A rubber track on a beach robot is tensioned by pushing its front wheel forward with an M16 threaded rod. This part anchors the rod on the track frame.

- Base: the flat top of a steel beam, 110 mm wide. The finished frame is hot-dip galvanised, and this part stays on it for good.
- The rod runs along the beam, 20 mm above its top and in the middle of its width. It passes through the part, with a nut against each face.
- The track's guide horns pass 80 mm above the beam.
- The rod pushes back with up to 2.5 kN when the robot reverses at full torque.
- Sand and salt water get everywhere.
- Two to a robot, 120 a year.

The rod pushes 20 mm above the weld, so the base has to resist bending. An upright plate 64 wide and 10 thick has a section modulus of 64 x 10² / 6 = 1,067 mm³. At 2.5 kN x 20 mm the stress is 47 MPa, a fifth of what S235 will bear.

I laser cut the plate, hole and all, since nothing here needs machining. The hole is 17.5 mm, normal clearance for M16, so the rod can lie at a slight angle. The plate is 46 high. That leaves a full face for both nuts and 34 mm below the horns. The top corners are cut off by 12 mm.

Mild steel welds to the beam and goes through the zinc and powder coat with it. Tumbling takes off the sharp edges first.

The part in OpenSCAD (millimetres):

```openscad
// Tension lug.

$fn = 96;

CLEAR_16 = 17.5;  // ISO 273
TUBE = 40;
BEAM_TOP = 165;
LUG_T = 10;
SLIDER_Z = BEAM_TOP + TUBE / 2;

width = 64;
height = 46;
corner = 12;
eps = 0.01;

module lug() {
    difference() {
        linear_extrude(LUG_T)
            polygon([
                [-width / 2, 0],
                [width / 2, 0],
                [width / 2, height - corner],
                [width / 2 - corner, height],
                [-width / 2 + corner, height],
                [-width / 2, height - corner]
            ]);
        translate([0, SLIDER_Z - BEAM_TOP, -eps])
            cylinder(d = CLEAR_16, h = LUG_T + 2 * eps);
    }
}

lug();
```
